- Takes the signal plug on top of a servo motor.
- Datum: the two flat feet it is screwed to, and its own centre; z outward, mm.
- Plug: needs a mouth of 11 x 4.2, 5.2 deep, with a key 1.4 wide at x -2 on the +y side, standing in by 0.8. Two M2 screws at (4.9, 4.7) and (-4.9, -4.7) hold it, in threaded inserts 3 dia x 3.
- Seven barbed contacts, 0.5 square, 1.27 pitch, along x.
- Below: a 10.4 x 4 window for their tails. Tapping screws of 2.2, heads 4.2 dia, at (-5.7, 5.8) and (5.7, -5.8).
- A rubber rim, 16.6 x 15.6 outside and notched round the two feet, so that the screws stay outside it, seals underneath and pushes up with as much as 120 N.
- Height 7.75 at most: the motor may stand 68 high, and the feet lie 60.25 above its underside. IP65, 90 °C.
- Yearly number: 100,000.

Four screws crowd round one small plug, so they take opposite corners. The plug's inserts sit in two raised lugs, and the fixing screws in the other two corners, down on the base. That keeps the base to 18 x 17 mm, just enough to cover the rubber rim.

The base is 1.8 mm thick. Glass-filled PBT keeps it stiff against the rubber's steady push when hot.

The socket is 7.7 mm high. Below the 5.2 mm mouth this leaves a 2.5 mm floor, where seven slots of 0.5 x 0.6 mm grip the contacts' barbs. The key is moulded into the mouth's side.

Insert holes are 5 mm deep, so a plug screw can pass the 3 mm insert without bottoming. Outer walls lean by 1°, and the part leaves a plain two-plate mould, parted at the underside of the base, without slides.

The part in CadQuery (millimetres):

```python
"""Encoder socket."""

import cadquery as cq

DRAFT = 1  # degrees, on the outer walls and in the mouth
CLEAR = {2: 2.4, 2.5: 2.9, 3: 3.4}  # clearance holes
PIN = (0.5, 0.5)
BARB_H = 0.1
SOCKET_BASE, SOCKET_BASE_T, SOCKET_BASE_R, SOCKET_H = (18, 17), 1.8, 1.5, 7.7
SOCKET_BLOCK, SOCKET_LUG, SOCKET_R = (15.2, 7), (5.6, 7.3), 1
SOCKET_SCREW, SOCKET_INSERT = (-5.7, 5.8), (4.9, 4.7)
SOCKET_MOUTH = (11, 4.2)
SOCKET_MOUTH_DEEP = 5.2
SOCKET_PINS = [1.27 * (k - 3) for k in range(7)]  # shield, 0 V, 5 V, serial pair, battery pair
INSERT_D = 3
INSERT_L = 3


def both(point):
    return [point, (-point[0], -point[1])]


def pin_slot(section):
    return section[0], section[1] + BARB_H


base = cq.Sketch().rect(*SOCKET_BASE).vertices().fillet(SOCKET_BASE_R)
socket = (
    cq.Workplane("XY")
    .placeSketch(base)
    .extrude(SOCKET_BASE_T, taper=DRAFT)
    .faces(">Z")
    .edges()
    .fillet(0.5)
)

block = (
    cq.Sketch()
    .rect(*SOCKET_BLOCK)
    .push(both(((SOCKET_BLOCK[0] - SOCKET_LUG[0]) / 2, SOCKET_LUG[1] / 2)))
    .rect(*SOCKET_LUG)
    .clean()
    .reset()
    .vertices()
    .fillet(SOCKET_R)
)
socket = socket.union(
    cq.Workplane("XY", origin=(0, 0, SOCKET_BASE_T))
    .placeSketch(block)
    .extrude(SOCKET_H - SOCKET_BASE_T, taper=DRAFT)
)

floor = cq.Workplane("XY", origin=(0, 0, SOCKET_H - SOCKET_MOUTH_DEEP))
key = floor.center(-2, SOCKET_MOUTH[1] / 2).rect(1.4, 1.6).extrude(SOCKET_MOUTH_DEEP, taper=DRAFT)  # key
mouth = (
    floor.placeSketch(cq.Sketch().rect(*SOCKET_MOUTH).vertices().fillet(0.6))
    .extrude(SOCKET_MOUTH_DEEP, taper=-DRAFT)
    .cut(key)
)
socket = socket.cut(mouth)

pins = (
    cq.Workplane("XY")
    .pushPoints([(x, 0) for x in SOCKET_PINS])
    .rect(*pin_slot(PIN))
    .extrude(SOCKET_H, both=True)
)
screws = (
    cq.Workplane("XY")
    .pushPoints(both(SOCKET_SCREW))
    .circle(CLEAR[2] / 2)
    .extrude(SOCKET_H, both=True)
)
inserts = (
    cq.Workplane("XY", origin=(0, 0, SOCKET_H))
    .pushPoints(both(SOCKET_INSERT))
    .circle(INSERT_D / 2)
    .extrude(-(INSERT_L + 2))
)
socket = socket.cut(pins).cut(screws).cut(inserts)

result = socket
```
